Five of these close the gas way in each gas stick, four under a metal diaphragm and one in the pressure regulator, and 5,000 are needed a year. Each lies in a metal recess 7 mm across and 1.5 deep, whose edge is then driven in by 0.2 over the part, down to 6.6 across; measured from the recess's floor, the diaphragm must meet it at 3.2, pressed down by a spring of 310 N through a steel button crowned to a radius of 60, while in the regulator a 45 degree cone on a 2.4 stem comes from below and shuts on the lower edge of the bore. The gas way is 4 across, and the gas is very pure nitrogen, argon, oxygen or nitrogen trifluoride, from vacuum to 10 bar.

A thin metal diaphragm seals gas-tight only on something softer than itself, and here that must also stand oxygen and nitrogen trifluoride. PCTFE does both and gives off little into a pure gas. The ring is turned from rod.

The foot is 7.06 across in a 7 recess, so it sits tight before it is staked. It is 1.3 high, which leaves 0.2 of the recess for the metal that is driven over it. Above the foot the ring narrows to 6.2 and so stays clear of that lip.

The sealing face is the flat between the 4 bore and the 0.2 chamfer, thus 4 to 5.8 across, or 13.9 mm². The spring loads it with at most 310 / 13.9 = 22 MPa on average. But the crowned button bears first at the bore's edge, and at 5.8 across it still stands (2.9² - 2²) / (2 x 60) = 0.037 higher. While only the inner half of the width carries, 4 to 4.9 across, the pressure is 310 / 6.3 = 49 MPa, and the PCTFE creeps there until more of the flat bears. So the first valves must be cycled, and then tested for leaks and for their stroke. A wider face would seal with less pressure, a much narrower one would creep more.

The bore's edges are left sharp, because the regulator's cone shuts on the lower one. So one seat serves both uses.

The model, in OpenSCAD:

```openscad
// Seat.

$fn = 96;

PASSAGE = 4;
SEAT_D = 7;
SEAT_H = 3.2;
SEAT_GRIP = 0.06;
SEAT_FOOT = 1.3;
FOOT_CHAMFER = 0.1;
LAND_D = 6.2;
LAND_CHAMFER = 0.2;

foot_r = (SEAT_D + SEAT_GRIP) / 2;
land_r = LAND_D / 2;

rotate_extrude()
    polygon([
        [PASSAGE / 2, 0],
        [foot_r - FOOT_CHAMFER, 0],
        [foot_r, FOOT_CHAMFER],
        [foot_r, SEAT_FOOT - FOOT_CHAMFER],
        [foot_r - FOOT_CHAMFER, SEAT_FOOT],
        [land_r, SEAT_FOOT],
        [land_r, SEAT_H - LAND_CHAMFER],
        [land_r - LAND_CHAMFER, SEAT_H],
        [PASSAGE / 2, SEAT_H]
    ]);
```
